Forty-six LEDs, 5 mm apart on a circle of 38.3 mm radius, must look like one even band of light round a toy drone's propeller; this ring covers them and also carries the propeller's cage. It fits without tools over a flat seat of 35.8 mm inner and 40.2 mm outer radius, 0.9 mm thick and chamfered 0.45 mm under its outer edge, with the LEDs rising 0.7 mm above it; at one place an 8 mm wide arm crosses, its top 1 mm above the seat at the inner edge and 3.1 mm from radius 38 outward, with three 0.5 mm leads side by side on top of the high part. The row of LEDs is open there, with 15 mm between its ends. The cage stands 5.6 mm above the seat and has clips 2.4 mm wide at radii 36.8 to 38.3, 11 degrees either side of 0, 120 and 240 degrees from the arm, with catches 0.87 mm below its foot, and 1.2 mm pegs at radius 37.5 at 60, 180 and 300 degrees. Propeller tips sweep a radius of 33.5 mm, walls get bumped, and we need 400,000 a year.

Light from points 5 mm apart blends only with some distance and a scattering wall. The roof is therefore 4.2 mm above the LEDs, and the material is milky PP. Over the arm the end LEDs stand 15 mm apart, so the band has a dim gap there and misses the brief. The LED strip must change: each end must climb onto the arm and carry a side-facing LED, at most 1 mm high, that shines across under the roof, where 5.6 - 0.72 - 3.1 = 1.8 mm is free. A lit sample must then show that the band is even.

PP also suits the snap. A bead inside the outer wall is 0.45 mm smaller in radius than the seat: 0.45 / 39.75 = 1.1% stretch, which PP takes easily. The bead has 45 degree ramps on both sides, so it clicks over the seat and also strips off the mould's core without a slide.

Walls are 0.72 mm, thin enough to give and to save weight. With 0.15 mm of play, that roof fits under the cage's catches; six slots let the clips through, and three holes take the pegs. A stepped notch fits over the arm and its leads, which also stops the ring from turning. The outer top edge is rounded to 1.9 mm, so the drone slides along a wall.

The part in CadQuery (millimetres):

```python
"""Diffuser. Its bead has 45 degree ramps on both sides, so that it strips from the core and clicks over the seat.
The propeller's axis is z, and the seat's top lies at z = 28.9. The arm, here called the spar, lies along +x."""

import math

import cadquery as cq

DRAFT = 0.7  # of the notches, in degrees
SNAP_PLAY = 0.15  # behind a barb, so that it always drops in
SPOKES = (0, 120, 240)  # the middle of each pair of the cage's clips, in degrees from the arm
RIBS = tuple(angle + 60 for angle in SPOKES)
RING_IN, RING_OUT = 35.8, 41
RING_LOW, RING_TOP = 27.2, 34.5
DIFFUSER_WALL, RING_BEAD = 0.72, 0.45  # the diffuser snaps over its seat
SEAT_LOW, SEAT_TOP, SEAT_OUT = 28, 28.9, 40.2  # the flat ring under the diffuser
STRUT_TOP = [(12, 16.5), (22, 18.6), (30, 22.8), (RING_IN + 0.1, SEAT_LOW + 0.7)]
SPAR_TOP = [STRUT_TOP[0], (22, 18.7), (30, 23.5), (34, 27.4), (RING_IN, 29.9)]
NECK_HALF = 4
EAR_TOP = 32
LIGHT_WAY = (2, 0.7)  # width and height of the way for the light's leads, over the spar
PAD_R = 37.5
CLIP_R = 37.3
CLIP_T = 1
CLIP_W = 2.4
CLIP_ANGLE = 11
CLIP_BARB = 0.5
RIB_PEG = 1.2  # diameter of the cage's pegs


def round_corners(sketch, corners):
    """Fillets the vertex nearest each (point, radius) of a sketch."""
    for corner, radius in corners:
        sketch = sketch.vertices(cq.selectors.NearestToPointSelector((*corner, 0))).fillet(radius).reset()
    return sketch


def diffuser_notches():
    """For the spar, which clocks the ring, and for the light's leads over it."""
    middle = (RING_IN + RING_OUT) / 2
    low = RING_LOW - 1
    notches = cq.Workplane("XY")
    for x, width, top in ((middle - 4, 2 * NECK_HALF + 0.3, SPAR_TOP[-1][1] + 1.3), (middle, 2 * NECK_HALF + 0.3, EAR_TOP + 0.05),
                          (middle, LIGHT_WAY[0], EAR_TOP + LIGHT_WAY[1])):
        half = width / 2
        low_half = half + (top - low) * math.tan(math.radians(DRAFT))
        notch = (
            cq.Workplane("YZ", origin=(x, 0, 0))
            .polyline([(-half, top), (-low_half, low), (low_half, low), (half, top)])
            .close()
            .extrude(4)
        )
        notches = notches.add(notch)
    return notches.combine()


def clip_angles(spokes):
    return [angle + way * CLIP_ANGLE for angle in spokes for way in (1, -1)]


wall, inside, bead = DIFFUSER_WALL, RING_OUT - DIFFUSER_WALL, SEAT_OUT - RING_BEAD
catch = SEAT_LOW - SNAP_PLAY / 2

# the lower outer edge is the parting and stays square
points = [(RING_IN, SEAT_TOP), (RING_IN + wall, SEAT_TOP), (RING_IN + wall + 0.06, RING_TOP - wall),
          (inside - 0.1, RING_TOP - wall), (inside, catch + inside - bead), (bead, catch),
          (bead, RING_LOW + inside - bead), (inside, RING_LOW), (RING_OUT + 0.01, RING_LOW),
          (RING_OUT - 0.1, RING_TOP), (RING_IN + 0.06, RING_TOP)]
section = round_corners(
    cq.Sketch().polygon([*points, points[0]]),
    [((RING_OUT, RING_TOP), 1.9), ((inside, RING_TOP - wall), 1.1), ((RING_IN, RING_TOP), 0.9)],
)
diffuser = cq.Workplane("XZ").placeSketch(section).revolve(360, (0, 0, 0), (0, 1, 0))

# slots for the cage's clips and holes for its pegs
slot = (
    cq.Workplane("XY")
    .box(CLIP_T + CLIP_BARB + 0.1, CLIP_W + 0.4, 2 * wall, centered=(False, True, False))
    .translate((CLIP_R - 0.02, 0, RING_TOP - 2 * wall))
)
for angle in clip_angles(SPOKES):
    diffuser = diffuser.cut(slot.rotate((0, 0, 0), (0, 0, 1), angle))
pegs = (
    cq.Workplane("XY", origin=(0, 0, RING_TOP))
    .polarArray(PAD_R, RIBS[0], 360, len(RIBS))
    .circle(RIB_PEG / 2 + 0.1)
    .extrude(-2 * wall)
)
diffuser = diffuser.cut(pegs).cut(diffuser_notches())

result = diffuser
```
